The tines of a scrap grab are hooked, hollow boxes. This piece closes the outer, convex side and slides along the ground and through scrap. Datum: the tine's pivot, x outward, y up, tine open.

- Two side plates carry it. Their outer faces are 105 mm apart, and below y −220 each draws in by 2.5°.
- Their back edges follow an arc of R365.2 about (335, −130), from 96° down to 0°. Then come 20 mm straight and an arc of R1,587.2 about (−887, −150), down to y −470.
- At y −470 a tip 84 wide begins, with its back at x 679.
- The box's inner skin is 12.7 thick, with its middle at x 572, at y −150.
- Worst load: 39 kN outward at the tip, at y −600.
- Welded along both sides, outdoors, at any temperature.

We build 600 tines a year.

Abrasion decides the material: wear plate of 450 HB, which is also stronger than the sides. It is laser cut flat, rolled to the two radii and welded with preheat. The bends are wide, at nearly 30 times the thickness or more, so hard plate takes them.

At 12.7 mm thick it puts the outer face at R378 and R1,600, with 0.1 mm left over the side plates. The load gives 39 × 0.45 = 17.6 kNm at y −150. With 134 mm between the middles of the skins, the strip carries 131 kN on 112 × 12.7 mm, or 92 MPa. That leaves thickness to wear away.

The width of 112 overhangs each side plate by 3.5 mm, which makes a ledge for the weld. Below y −220 the edges draw in by the same 2.5°, so the ledge stays equal down to the tip, where the strip is 90 wide. At the top it runs on 20 mm straight beyond the arc.

The part in FreeCAD (millimetres):

```python
"""Back strip."""

import FreeCAD as App
import Part
from FreeCAD import Vector
from math import asin, cos, degrees, radians, sin, tan

TAPER = 2.5
TAPER_AT = -220
LEG_END = -470
STRIP_T = 12.7
BACK_W = 112
STRIP_END = 20
BACK_CENTRE, BACK_R, BACK_START, LEG_R = Vector(335, -130, 0), 378, 96, 1600


def polar(r, angle, z=0):
    return Vector(r * cos(radians(angle)), r * sin(radians(angle)), z)


LEG_CENTRE = BACK_CENTRE + Vector(BACK_R - LEG_R, -STRIP_END, 0)
LEG_SWEEP = degrees(asin((LEG_CENTRE.y - LEG_END) / LEG_R))
BACK_WAY = polar(1, BACK_START + 90)


def narrowed(y):
    """How far each side of the leg has drawn in at that height."""
    return max(TAPER_AT - y, 0) * tan(radians(TAPER))


def leg_taper(width):
    """Face of a strip's width, which narrows down the leg."""
    foot = LEG_END - STRIP_END
    side = [(BACK_R, width / 2), (TAPER_AT, width / 2), (foot, width / 2 - narrowed(foot))]
    points = [Vector(0, y, z) for y, z in side + [(y, -z) for y, z in side[::-1]]]
    return Part.Face(Part.makePolygon(points + points[:1]))


sides = []
ends = []
for inset in (0, STRIP_T):
    crest, bend, knee = (BACK_CENTRE + polar(BACK_R - inset, a) for a in (BACK_START, BACK_START / 2, 0))
    calf, shin, ankle = (LEG_CENTRE + polar(LEG_R - inset, a) for a in (0, -LEG_SWEEP / 2, -LEG_SWEEP))
    tip = crest + BACK_WAY * STRIP_END
    sides.append([
        Part.LineSegment(tip, crest).toShape(),
        Part.Arc(crest, bend, knee).toShape(),
        Part.LineSegment(knee, calf).toShape(),
        Part.Arc(calf, shin, ankle).toShape(),
    ])
    ends.append((tip, ankle))
outer, inner = sides
top, bottom = (Part.LineSegment(a, b).toShape() for a, b in zip(*ends))

profile = Part.Face(Part.Wire(outer + [bottom] + inner[::-1] + [top]))
profile.translate(Vector(0, 0, -BACK_W))
strip = profile.extrude(Vector(0, 0, 2 * BACK_W))

result = strip.common(leg_taper(BACK_W).extrude(Vector(LEG_R, 0, 0)))
Part.show(result)
```
